At the open back of a robot's control tower this part holds the edges of the plastic covers and the removable back cover. In x from the centre line and z from the floor, it lies on the rear faces of two 25 mm square steel posts at x ±225. From its front side, cover blocks with M4 threads meet it at x ±279, z 385 and 590, and at x ±271, z 660 and 760; the back cover lies flat on its rear side, with M4 screws at x ±258, z 420, 560 and 720. An electronics plate 410 mm wide, from z 372 to 755, must pass through it, and a battery with a 376 mm wide strap leaves the same way. The covers' inner faces lie at x ±293 near the top, with a roof at z 808. Allow for a 200 N pull on a cover; 200 are needed a year.

The part is a border round an opening, so I cut it as an upside-down U from 4 mm S235 and weld it to the posts. The opening is 422 mm wide, 6 mm more than the electronics plate on each side, and has no bottom bar that the battery would have to clear.

The legs are 78 mm wide and reach from the posts out to the cover blocks, with about 6 mm of metal outside the outermost countersinks. Because the back cover lies flat on this face, the block screws are sunk: 9 mm countersinks, 2.25 mm deep, leave 1.75 mm of plate under the cone. The back cover's screws go into M4 threads in the plate. The top corners are rounded to 28 mm to follow the covers' shoulder.

The model, in FreeCAD:

```python
"""Back frame. Drawn as seen from behind, with y up."""

import math
import FreeCAD as App
import Part
from FreeCAD import Vector

SIDES = (1, -1)
CLEAR = {3: 3.4, 4: 4.5, 5: 5.5, 6: 6.6, 8: 9}  # clearance holes, ISO 273 medium
WALL = 3  # of all formed covers
TOWER_BACK = -220
TOWER_HALF = 304  # half width at the back edge
TOWER_DRAFT = 1.5  # of the formed flanks
FASCIA_IN = 8
SHOULDER = 28
BLOCK_HOLE = 22
MAIN_BLOCK_ZS, FASCIA_BLOCK_ZS = (385, 590), (660, 760)
TUBE = 25
TOWER_YS = (-430, -239.5)
BACK_Y = TOWER_YS[1] + TUBE / 2
BACK_T = 4
BACK_X = 289
BACK_ZS = (356, 800)
BACK_SCREWS = [(s * 258, z) for s in SIDES for z in (420, 560, 720)]
PANEL_W = 410
PANEL_ZS = (372, 755)


def tan(degrees):
    return math.tan(math.radians(degrees))


def tower_side(y, inset):
    """How far the tower's flank lies from the middle at y."""
    return TOWER_HALF - inset + (y - TOWER_BACK) * tan(TOWER_DRAFT)


def block_places(zs, inset):
    """Each cover block: the mouth of its insert on the back frame."""
    return [Vector(s * (tower_side(BACK_Y, inset) - WALL - BLOCK_HOLE), BACK_Y, z) for s in SIDES for z in zs]


def upright_edges(plate):
    """The edges through the thickness of a plain plate."""
    return [e for e in plate.Edges if abs(e.CenterOfMass.z - BACK_T / 2) < 0.01]


frame = Part.makeBox(2 * BACK_X, BACK_ZS[1] - BACK_ZS[0], BACK_T, Vector(-BACK_X, BACK_ZS[0], 0))
frame = frame.makeFillet(SHOULDER, [e for e in upright_edges(frame) if abs(e.CenterOfMass.y - BACK_ZS[1]) < 0.01])

# for the panel, and open below for the battery
opening = Part.makeBox(PANEL_W + 12, PANEL_ZS[1], BACK_T, Vector(-(PANEL_W + 12) / 2, 4, 0))
opening = opening.makeFillet(6, upright_edges(opening))
frame = frame.cut(opening)

for x, y in BACK_SCREWS:
    frame = frame.cut(Part.makeCylinder(4 / 2, BACK_T + 2, Vector(x, y, -1)))

for p in block_places(MAIN_BLOCK_ZS, 0) + block_places(FASCIA_BLOCK_ZS, FASCIA_IN):
    frame = frame.cut(Part.makeCylinder(CLEAR[4] / 2, BACK_T + 2, Vector(p.x, p.z, -1)))
    # 90 degree countersink, as deep as its radius
    frame = frame.cut(Part.makeCone(0, 9 / 2, 9 / 2, Vector(p.x, p.z, BACK_T - 9 / 2)))

result = frame
Part.show(result)
```
